Background: a crosswise thruster in a pool robot blows through openings in both side walls. This piece leads the water between wall and thruster.
- Wall: 12 mm thick, with a 102 mm hole on the thruster's axis.
- A deck's flat underside lies 55 mm above that axis. It offers two M4 screws, 13 and 38 mm inboard of the wall's inner face, which reach 8 mm below the deck.
- The thruster's duct is 97 mm across outside and 92 mm inside at its end, which stands 53 mm from the wall's inner face. It must not be touched.
- At the other wall the piece faces the thruster's tail, which is 50 mm across and stands 57 mm from that wall's inner face. The thruster's 6 mm cable runs out through the bore there.
- Flow runs both ways, with up to 24 N of thrust.
- Chlorinated water, and knocks from the pool wall.
- Two a year.

The duct's opening is 92 mm and the wall's hole 102 mm, so a 94 mm bore passes the jet and still leaves wall for a spigot. The deck height calls for 110 mm outside, a common PVC pipe size. It must be pressure pipe with a wall of at least 8 mm, such as 110 x 8.1; drain pipe, at about 3 mm, is too thin. Turning from pipe wastes little and needs no tool, and PVC stands chlorinated water.

A 12 mm spigot, 101.8 mm across, centres the piece in the wall and ends flush with its outer face. The shoulder behind it bears on the inner face. The body is 50 mm long and stops 3 mm short of the duct.

Both ends of the bore open out, to 98 mm at the wall and 100 mm at the thruster, because water enters from either side. Two M4 threads in the 8 mm wall, drawn as 4 mm holes but drilled 3.3 mm and tapped, take the deck's screws, whose ends finish level with the bore.

The model, in CadQuery:

```python
"""Tunnel mouth. Cut from 110 mm pipe; its spigot lies in the wall. Z runs inboard from the wall's inner face, and X points up to the deck."""

import cadquery as cq

SHEET = 12
TUNNEL_D, TUNNEL_BORE, TUNNEL_MOUTH, TUNNEL_L, TUNNEL_SCREWS = 110, 94, 102, 50, (13, 38)


def section(points):
    """Half the section of a round piece, from (diameter, z)."""
    return cq.Workplane("XZ").polyline([(d / 2, z) for d, z in points]).close()


mouth = section([
    (TUNNEL_MOUTH - 1.2, -SHEET), (TUNNEL_MOUTH - 0.2, 0.5 - SHEET), (TUNNEL_MOUTH - 0.2, 0),
    (TUNNEL_D, 0), (TUNNEL_D, TUNNEL_L - 1), (TUNNEL_D - 2, TUNNEL_L),
    (TUNNEL_BORE + 6, TUNNEL_L), (TUNNEL_BORE, TUNNEL_L - 5), (TUNNEL_BORE, 0), (TUNNEL_MOUTH - 4, -SHEET),
]).revolve(360, (0, 0, 0), (0, 1, 0))

screws = (
    cq.Workplane("YZ", origin=(TUNNEL_D / 2, 0, 0))
    .pushPoints([(0, z) for z in TUNNEL_SCREWS])
    .circle(4 / 2)
    .extrude(-10)
)

result = mouth.cut(screws)
```
